On a robot drive's motor shaft, this part keeps the gear's wave generator in place and the gear's grease out of the hollow shaft. Heights are from the wave generator's front face.

- The shaft has an M33 × 1 thread that ends at +6.5.
- A fixed-size oil seal, 35 mm outside and 4 mm wide, must turn with the part. Its lip runs on a 24.9 mm cable tube on the same axis. Its closed side lies at +7.
- The gear pushes along the shaft with roughly 400 N at peak torque.
- The screw heads of the gear's output begin at +19 and turn at another speed.
- It spins at up to 3,600 rpm, in grease.
- A fitter must tighten it from the front with a common tool, and be able to undo it.
- 1,000 a year.

Two jobs meet at the same place, so one turned piece does both: a thread at the back, a seal's seat in front. It is 11.5 mm high, which leaves 7.5 mm to the screw heads.

The load is light. Some 5 mm of M33 × 1 thread shears over more than 250 mm², so 400 N gives under 2 MPa. 6061-T6 is enough, and it keeps the spinning mass low. The first 1.5 mm of the bore is plain, so the nut passes the thread's run-out and clamps on its face.

The seat is 35 mm across and 4.5 mm deep, so the 4 mm seal sits below the rim. Outside, the nut is 44 mm round with two milled flats, 41 mm apart and 5 mm high, for an open spanner. At the flats 3 mm of wall is left round the seal. Threadlocker secures the thread and seals it.

The model, in CadQuery:

```python
"""Large seal nut."""

import cadquery as cq

EDGE = 0.5  # lead-in chamfers
SEAL_W = 4
NUT_THREAD, NUT_RELIEF, NUT_FLATS = 7, 1.5, 5  # of a seal nut: height under its seal, plain bore under its thread, height of its flats

nut = (33, 1, 35)  # seal nut: thread, pitch, seat of its seal
spline_top = -17
nut_top = spline_top + NUT_THREAD + SEAL_W + 0.5
nut_flats = nut[2] + 6


def seal_nut_outline():
    """A turned outline of (radius, z) with its outside corners chamfered."""
    r, thread, plain, seat = nut_flats / 2 + 1.5, nut[0] / 2, nut[0] / 2 + 0.2, nut[2] / 2
    low, floor, relief = spline_top, spline_top + NUT_THREAD, spline_top + NUT_RELIEF
    entry = 0.3 * NUT_RELIEF
    step = 0.3 * (plain - thread)
    return [
        (plain, low + entry), (plain + entry, low),
        (r - EDGE, low), (r, low + EDGE),
        (r, nut_top - EDGE), (r - EDGE, nut_top),
        (seat + EDGE, nut_top), (seat, nut_top - EDGE),
        (seat, floor), (plain, floor), (thread, floor - plain + thread),
        (thread, relief + step), (thread + step, relief), (plain, relief),
    ]


def make_seal_nut():
    """It clamps the wave generator on the rotor shaft, and its seal shuts the grease off from the shaft's bore.
    The wave generator's front face, on which the nut bears, lies at spline_top: Z = -17 in the large drive."""
    body = cq.Workplane("XZ").polyline(seal_nut_outline()).close().revolve(360, (0, 0), (0, 1))
    flats = (
        cq.Workplane("XY", origin=(0, 0, nut_top))
        .rarray(nut_flats + 2, 1, 2, 1)
        .rect(2, nut_flats)
        .extrude(-NUT_FLATS)
    )
    return body.cut(flats)


result = make_seal_nut()
```
